- Carries a hip drive's push from a hinge at the outside of the left thigh to a cuff on its front.
- Datum: middle of the hinge pin. The cuff's pin lies 113 mm inward, 112 forward and 254 down, and runs sideways.
- Top: clamped in a block 24 wide that takes 6 mm of thickness. Four M3 screws sit 19 and 39.5 below the pin, 6.5 to each side. The block points down, leaning 9 degrees forward, with its flat side turned outward and toed out 5 degrees.
- Bottom: bolted to a flat, upright face 16 wide, 5 mm in front of the cuff's pin, with two M3 screws 4.8 above and below it.
- Load: 37 N fore and aft at the cuff, about 220 mm below the lower screws and 113 inboard.
- The thigh and its cuff, 128 wide and centred on the lower pin, must stay clear.
- Worn outdoors over clothing.
- 1,000 a year.

The strut has to start flat against the thigh's side and finish flat across its front, a quarter turn in one sweep. Forging puts curve and twist into one blank of 6061-T6. Fully rounded edges release from the die and do not catch clothing.

Below the clamped end the section is 21 mm wide. Its thickness falls from 7 mm at the top to 5 at the tip, as the load's lever shortens.

The clamped end is 20.6 x 6 mm and 32 long. Its lower holes are the weakest place: 37 N x 0.22 m bends it with roughly 40 MPa across the holes. The cuff's offset adds 37 x 0.113 = 4.2 N m of twist, about 21 MPa. Both are low for this alloy, so stiffness and feel set the section more than strength does.

Six plain 3.2 mm holes are drilled after forging, which puts them true to both joints whatever the blank's spread.

CAD program (build123d, mm):

```python
"""Left strut. The origin is the middle of the hinge pin; Y points up, and Z forward and outward at 45 degrees.

HIP, CUFF_PIN and STRUT give places on the right side, with x to the wearer's right, y forward and z up; the right strut is drawn, then mirrored.
"""

import functools
import math
from build123d import *

HIP = (190, -17, 360)  # on the hip axis, in the middle of the link
HIP_TOE = 5
HIP_POSE = 9
KNUCKLE_DOWN, KNUCKLE_OUT = 63, 5.5  # the side hinge from the hip axis
CUFF_PIN = (83, 104, 44)
BLOCK_LONG = 45.5
TANG_T = 6
TANG_SCREWS = [(x, y) for x in (6.5, -6.5) for y in (-19, -39.5)]
STRUT_WIDE, STRUT_T, STRUT_TIP_T, TANG_END, TANG_FLARE = 21, 7, 5, 13.5, 3
STRUT = [((196.5, 4, 226), -3), ((194, 10.5, 196), 0), ((190, 21, 166), 3), ((184.5, 34.5, 136), 8), ((178, 51, 106), 15), ((169.5, 65, 81), 25),
         ((158.5, 78, 62.5), 39), ((144.5, 92, 51), 54), ((129, 104, 46), 69), ((113, 111.5, 44), 83)]
STRUT_TIP = (98, 71)  # x of the straight tip
KNUCKLE_BACK = 5
KNUCKLE_SCREW = 4.8


def sin(angle):
    return math.sin(math.radians(angle))


def cos(angle):
    return math.cos(math.radians(angle))


def tan(angle):
    return math.tan(math.radians(angle))


def outline(points, inset=0.0, z=0.0, slope=(0, 0), least=0.5):
    """A closed wire through (x, y, radius), counter-clockwise, drawn in by inset and laid on the plane z + slope . (x, y)."""
    corners = []
    for a, b, c in zip([points[-1], *points], points, [*points[1:], points[0]]):
        before, after = (Vector(p[1] - q[1], q[0] - p[0]).normalized() for p, q in ((a, b), (b, c)))
        p = Vector(b[:2]) + (before + after) * (inset / (1 + before.dot(after)))
        radius = b[2] if len(b) > 2 else 0
        radius = radius and max(radius - math.copysign(1, before.cross(after).Z) * inset, min(least, radius))
        corners.append((Vector(p.X, p.Y, z + slope[0] * p.X + slope[1] * p.Y), radius))
    ends, edges = [], []
    for (a, _), (b, radius), (c, _) in zip([corners[-1], *corners], corners, [*corners[1:], corners[0]]):
        come, go = (b - a).normalized(), (c - b).normalized()
        back = radius * tan(come.get_angle(go) / 2)
        ends.append((b - come * back, b + go * back, come))
    for (start, end, way), (following, _, _) in zip(ends, [*ends[1:], ends[0]]):
        if (end - start).length > 1e-6:
            edges.append(Edge.make_tangent_arc(start, way, end))
        if (following - end).length > 1e-6:
            edges.append(Edge.make_line(end, following))
    return Wire(edges)


def shape(points, plane=Plane.XY, inset=0.0):
    """The face inside an outline, on a plane."""
    face = Face(outline(points, inset))
    return plane * (face if face.normal_at().Z > 0 else -face)


def oblong(long, wide, radius, x=0.0, y=0.0):
    return [(x + a * long / 2, y + b * wide / 2, radius) for a, b in ((-1, -1), (1, -1), (1, 1), (-1, 1))]


def stadium(long, wide):
    return oblong(long, wide, min(long, wide) / 2)


def skin(*wires):
    return Solid.make_loft(wires, ruled=True)


def frame(origin, x_dir, z_dir):
    return Location(Plane(origin, x_dir, z_dir))


AT_POD = frame(HIP, (sin(HIP_TOE), cos(HIP_TOE), 0), (cos(HIP_TOE), -sin(HIP_TOE), 0))
AT_LINK = AT_POD * Rot(0, 0, HIP_POSE)
AT_HINGE = AT_LINK * Pos(0, -KNUCKLE_DOWN, KNUCKLE_OUT)
AT_CUFF = frame(CUFF_PIN, (1, 0, 0), (0, -1, 0))
AT_STRUT = frame(AT_HINGE.position, (-1, 1, 0), (1, 1, 0))  # Z is the way its forging dies open
HINGE_IN_STRUT, CUFF_IN_STRUT = AT_STRUT.inverse() * AT_HINGE, AT_STRUT.inverse() * AT_CUFF
STRUT_TIP_Y = CUFF_PIN[1] + KNUCKLE_BACK + STRUT_TIP_T / 2


def strut_sections():
    """Planes across the strut from the block to the tip: X across its width, Y through its thickness, Z along it."""
    root = Plane(AT_HINGE * Pos(0, -BLOCK_LONG - TANG_FLARE, 0) * Rot(90, 0, 0))
    tip = Plane((STRUT_TIP[0], STRUT_TIP_Y, CUFF_PIN[2]), (0, 0, 1), (-1, 0, 0))
    middle = [root.origin, *(Vector(p) for p, _ in STRUT), tip.origin]
    planes = [root]
    for before, here, after, (_, turn) in zip(middle, middle[1:], middle[2:], STRUT):
        way = ((here - before).normalized() + (after - here).normalized()).normalized()
        planes.append(Plane(here, Vector(cos(turn), sin(turn), 0).cross(way).normalized(), way))
    return [Plane(AT_STRUT.inverse() * Location(plane)) for plane in (*planes, tip)]


@functools.cache
def strut_blank():
    planes, tang, tip = strut_sections(), stadium(STRUT_WIDE - 0.4, TANG_T), stadium(STRUT_WIDE, STRUT_TIP_T)
    sections = [stadium(STRUT_WIDE, STRUT_T + (STRUT_TIP_T - STRUT_T) * k / (len(planes) - 1)) for k in range(len(planes))]
    tang_end, tip_end = TANG_END - BLOCK_LONG - TANG_FLARE, STRUT_TIP[0] - STRUT_TIP[1]
    with BuildPart() as strut:
        loft([shape(section, plane) for section, plane in zip(sections, planes)])
        add(Location(planes[0]) * skin(outline(tang, 1.6, tang_end), outline(tang, 0, tang_end + 1.6), outline(tang, 0, -TANG_FLARE), outline(sections[0])))
        add(Location(planes[-1]) * skin(outline(tip), *(outline(tip, 2 * (1 - cos(a)), tip_end - 2 + 2 * sin(a)) for a in (0, 30, 60, 85))))
    return strut.part


STRUT_HOLES = [*(HINGE_IN_STRUT * Pos(*at, TANG_T / 2) for at in TANG_SCREWS), *(CUFF_IN_STRUT * Pos(0, y, -KNUCKLE_BACK) for y in (KNUCKLE_SCREW, -KNUCKLE_SCREW))]


@functools.cache
def make_right_strut():
    with BuildPart() as strut:
        add(strut_blank())
        with Locations(*STRUT_HOLES):
            Cylinder(3.2 / 2, 2 * STRUT_T + 2, mode=Mode.SUBTRACT)
    return strut.part


solid = make_right_strut()

with BuildPart() as piece:
    add(solid.mirror(Plane.YZ))

result = piece.part
```
